On top of a robot's turret a shaft seal, 100 mm outside, runs round a fixed cable tube, and this cap keeps falling dust off it. It lies on a machined boss 127 mm across with four M4 threads, 9 mm deep, on a 113 mm circle; the tube ends 1.3 mm below that face, and a plastic liner of 71.6 mm outside diameter stands 12 mm out of the tube, on the same axis. The boss turns round the liner by 160° each way at up to 120° a second, in powdery air, and 300 caps are needed a year.

Dust has to stay out, yet the cap turns round a liner that stands still. A flat ring of 3 mm NBR sheet does both: its 72.2 mm bore leaves 0.3 mm all round, too little for much powder to fall through, and if the ring sits off centre, rubber touches plastic without scoring it.

The outside is 126 mm, which covers the boss to within 1 mm of its edge. Four 4.5 mm holes match the threads, which lie outside the seal. Being flat, the ring is laser-cut from sheet and needs no mould, which 300 a year would hardly repay.

The model, in build123d:

```python
"""Tube cap."""

import math
from collections import namedtuple
from build123d import *

UP = (0, 0, 1)
NEAR = (0, -1, 0)
FAR = (0, 1, 0)
FRONT = (1, 0, 0)
BACK = (-1, 0, 0)


def polar(radius, angle, centre=(0, 0)):
    return centre[0] + radius * math.cos(math.radians(angle)), centre[1] + radius * math.sin(math.radians(angle))


def circle_z(centre, z, diameter, count, start=0):
    return [(*polar(diameter / 2, start + 360 * k / count, centre), z) for k in range(count)]


ORIGIN = (0, 0)
STOCK = 4
LEAD_IN, EDGE_BREAK = 0.8, 0.4
DRILL_POINT, JIG_POINT = 140, 118  # slanted holes are drilled through a jig
PITCH = {3: 0.5, 4: 0.7, 5: 0.8, 6: 1, 8: 1.25, 10: 1.5, 12: 1.75, 16: 2}
CLEAR = {3: 3.4, 4: 4.5, 5: 5.5, 6: 6.6, 8: 9, 10: 11, 12: 13.5, 16: 17.5, 20: 22}
Seat = namedtuple("Seat", "at out d height island fit", defaults=(0, False))  # round cut with its floor at "at"; a fit has a lead-in
Flat = namedtuple("Flat", "at out size")  # milled face at "at"; size: the room that the cutter clears, along x, y and z
Holes = namedtuple("Holes", "spots out d depth thread sink reamed pitch broken", defaults=(0, None, False, 0, False))  # sink: (diameter, depth) of a counterbore; broken: the mouth's edge
Mouth = namedtuple("Mouth", "at out d")  # chamfer round a counterbore in a cast face


def tapped(spots, out, d, thread):
    """Blind tapped holes."""
    return Holes(spots, out, d, thread + 3 * PITCH[d], thread, pitch=PITCH[d])


def core_size(holes):
    return round((holes.d - holes.pitch) * 10 + 0.01) / 10 if holes.thread else holes.d


def facing(point, out):
    """A place whose z points along out."""
    return Location(Plane(point, x_dir=FRONT if out[0] == 0 else UP if out[2] == 0 else FAR, z_dir=out))


def outline(*corners):
    """A polygon as a face; a third number rounds that corner."""
    if sum(a[0] * b[1] - a[1] * b[0] for a, b in zip(corners, corners[1:] + corners[:1])) < 0:
        corners = corners[::-1]
    points, bends = [Vector(*c[:2]) for c in corners], []
    for k, (corner, p) in enumerate(zip(corners, points)):
        u, v = (points[k - 1] - p).normalized(), (points[(k + 1) % len(points)] - p).normalized()
        r, half = corner[2] if len(corner) > 2 else 0, math.acos(max(u.dot(v), -1)) / 2
        bends.append([p + u * (r / math.tan(half)), p + (u + v).normalized() * (r / math.sin(half) - r), p + v * (r / math.tan(half))] if r else [p])
    edges = []
    for bend, after in zip(bends, bends[1:] + bends[:1]):
        edges += [Edge.make_three_point_arc(*bend)] if len(bend) > 1 else []
        edges.append(Edge.make_line(bend[-1], after[0]))
    return Face(Wire(edges))


def turned(*profile):
    """A solid of revolution about z from (radius, z) corners."""
    return Solid.revolve(Plane.XZ * outline(*profile), 360, Axis.Z)


def faces_by_edge(part):
    sides = {}
    for face in part.faces():
        for edge in face.edges():
            sides.setdefault(edge, []).append(face)
    return sides


def is_hollow(edge, faces):
    a, b = (face.normal_at(edge @ 0.5) for face in faces)
    return a.dot(b) < 0.96 and faces[0].distance_to(edge @ 0.5 + (b - a * a.dot(b)).normalized() * 0.2) < 0.1


def cutters(features):
    """The room that a list of machined features takes out of a piece."""
    rooms = []
    for f in features:
        if isinstance(f, Flat):
            rooms.append(Pos(*(a + o * s / 2 for a, o, s in zip(f.at, f.out, f.size))) * Solid.make_box(*f.size, Plane([-s / 2 for s in f.size])))
        elif isinstance(f, Seat):
            r, r0, h = f.d / 2, f.island / 2, f.height
            mouth = [(r, h - LEAD_IN), (r + LEAD_IN, h)] if f.fit and not r0 else [(r, h)]
            crown = [(r0 - LEAD_IN, h), (r0, h - LEAD_IN)] if f.fit and r0 else [(r0, h)]
            rooms.append(facing(f.at, f.out) * turned((r0, 0), (r, 0), *mouth, *crown))
        elif isinstance(f, Mouth):
            rooms.append(facing(f.at, f.out) * turned((0, -2 * LEAD_IN), (f.d / 2 - LEAD_IN, -2 * LEAD_IN), (f.d / 2 + 2 * LEAD_IN, LEAD_IN), (0, LEAD_IN)))
        else:
            r = core_size(f) / 2
            top, (sink_d, sink) = STOCK / 2, f.sink or (f.d, 0)
            steps = [(sink_d / 2, top), (sink_d / 2, -sink), (f.d / 2, -sink)] if sink else [(f.d / 2, top)]
            if f.broken:
                steps = [(f.d / 2 + EDGE_BREAK + top, top), (f.d / 2, -EDGE_BREAK)]
            steps += [(f.d / 2, -f.thread), (r, -f.thread)] if 0 < f.thread < f.depth else []
            r = f.d / 2 if f.thread >= f.depth else r
            point = DRILL_POINT if max(map(abs, f.out)) > 0.9999 else JIG_POINT
            hole = turned((0, top), *steps, (r, -f.depth), (0, -f.depth - r / math.tan(math.radians(point / 2))))
            rooms += [facing(spot, f.out) * hole for spot in f.spots]
    return rooms


def rim_wires(part, rim):
    """The outline of a rim's face, then those of its openings."""
    level = [face for face in part.faces().filter_by(GeomType.PLANE) if face.normal_at().dot(Vector(rim.out)) > 0.9999 and abs((face.center() - rim.at).dot(Vector(rim.out))) < 0.01]
    face = min(level, key=lambda face: face.distance_to(rim.at))
    return [face.outer_wire(), *sorted(face.inner_wires(), key=lambda wire: -wire.length)[:rim.openings]]


def rim_edges(part, rims):
    """The square outside edges of these rims."""
    sides, edges = faces_by_edge(part), []
    for edge in dict.fromkeys(edge for rim in rims for wire in rim_wires(part, rim) for edge in wire.edges()):
        a, b = (face.normal_at(edge @ 0.5) for face in sides[edge])
        if a.dot(b) < 0.96 and not is_hollow(edge, sides[edge]):
            edges.append(edge)
    return edges


TUBE_BORE = 72
TURRET_TOP = 366
TUBE_CAP_HOLES = tapped(circle_z(ORIGIN, TURRET_TOP, 113, 4, 45), UP, 4, 9)
Sheet = namedtuple("Sheet", "thickness face holes drilled flange span rims", defaults=((), (), None, None, ()))
LIGHT = 4
BRACKET = 6
BEND_R = {LIGHT: 5, BRACKET: 8}


def disc(diameter, bore=0):
    with BuildSketch() as sketch:
        Circle(diameter / 2)
        if bore:
            Circle(bore / 2, mode=Mode.SUBTRACT)
    return sketch.sketch


def pierced(face, holes):
    with BuildSketch() as sketch:
        add(face)
        for x, y, d in holes:
            with Locations((x, y)):
                Circle(d / 2, mode=Mode.SUBTRACT)
    return sketch.sketch


TUBE_CAP_SHEET = Sheet(3, disc(126, TUBE_BORE + 0.2), [(x, y, CLEAR[4]) for x, y, _ in TUBE_CAP_HOLES.spots])
spec = TUBE_CAP_SHEET

t = spec.thickness
with BuildPart() as piece:
    extrude(pierced(spec.face, spec.holes), amount=t, dir=UP)
    if spec.flange:
        (y0, y1), outer = spec.span, BEND_R[t] + t
        with BuildSketch(Plane.YZ):
            with Locations((y0, 0)):
                Rectangle(y1 - y0, t, align=Align.MIN)
        revolve(axis=Axis((0, 0, outer), NEAR), revolution_arc=90)
        extrude(Plane((outer, 0, outer), x_dir=UP, z_dir=BACK) * spec.flange, amount=t, dir=BACK)
    if spec.rims:
        chamfer(rim_edges(piece.part, spec.rims), EDGE_BREAK)
    if spec.drilled:
        add(cutters(spec.drilled), mode=Mode.SUBTRACT)

result = piece.part
```
